A toy quadcopter holds its height with a barometer on the underside of its circuit board. Gusts from the rotors upset the reading, so we want something around the sensor that calms the air but still lets slow pressure changes through.

The sensor looks down into a moulded well. Taking the well's floor as datum, the board's underside is at 4.5 mm and the sensor's lid, in the middle, at 3.55 mm. The well is 7.4 x 10.4 mm at its mouth with 1 mm corners, and about 0.15 mm less each way at the floor. Air enters through the gap between the well's rim and the board.

The piece is dropped in by hand before the board goes on, and must stay put in flight. Nothing may clog or wet the sensor. One per craft, 100,000 a year.

Open-cell foam does what is asked: air creeps through it, so pressure gets in while gusts are damped. I leave it dry, because adhesive could block the cells or reach the sensor.

It is a plain block, die cut from 4 mm sheet to 6.8 x 9.8 mm with 1 mm corners. That leaves at least 0.2 mm at each side, even at the narrower floor of the well, so it drops in without being folded.

Height is the size that matters. At 4 mm the foam stays 0.5 mm clear of the board, while the sensor's lid dents it by 0.45 mm. That light contact covers the sensor and keeps the block on the floor of the well, with no fastening.

CAD program (build123d, mm):

```python
"""Barometer foam."""

from build123d import *

FOAM_W, FOAM_L, FOAM_T = 6.8, 9.8, 4  # dry open-cell foam, which the sensor's lid dents by 0.45

with BuildPart() as foam:
    with BuildSketch():
        RectangleRounded(FOAM_W, FOAM_L, 1)
    extrude(amount=FOAM_T)

result = foam.part
```
